A robot's cables lie in a flat two-turn coil inside its round iron base. The coil winds and unwinds as the robot turns ±155°, and it must not chafe on the metal cover that closes the base from below.

Design the layer between coil and cover.
- The base's opening is 272 mm across, with a flat machined land around it out to 304 mm.
- The cover is a flat aluminium disc of 300 mm diameter, held by six M5 screws on a 286 mm circle, the first at 30° from the front.
- The coil lies between about 70 and 100 mm radius when the robot faces forward. Its mean radius shrinks to about 75 mm when it is fully wound and grows to about 112 mm when it is unwound. Its bundle is 17 mm thick, in braid.
- The joint between cover and base should be closed against dust.
- No more than 2 mm of height is free.
- 500 a year.

The braid needs a smooth, slippery floor, and the cover's joint needs something slightly soft in it. One sheet can do both if it reaches out over the cover's rim.

I take 1 mm acetal, which slides well against braid without grease and uses half the free height. The disc is 300 mm across, the same as the cover, so it overlaps the base's land by 14 mm all round and is clamped there. Six 5.5 mm holes on the 286 mm circle let the cover's own screws hold it; no further fixing is needed, and 4.2 mm of sheet remains outside each hole.

The middle stays plain, because any hole or step under the coil would catch the braid. A flat outline with round holes is laser-cut from sheet and needs no tool.

CAD program (CadQuery, mm):

```python
"""Glide sheet. The waist's cable coil slides on it, and its rim shuts the joint of the bottom cover"""

import cadquery as cq

CLEAR = {3: 3.4, 4: 4.5, 5: 5.5, 6: 6.6, 8: 9, 10: 11, 12: 13.5}
BOTTOM_COVER_D, GLIDE_THICK = 300, 1

result = (
    cq.Workplane("XY")
    .circle(BOTTOM_COVER_D / 2)
    .polarArray(286 / 2, 30, 360, 6)
    .circle(CLEAR[5] / 2)
    .extrude(GLIDE_THICK)
)
```
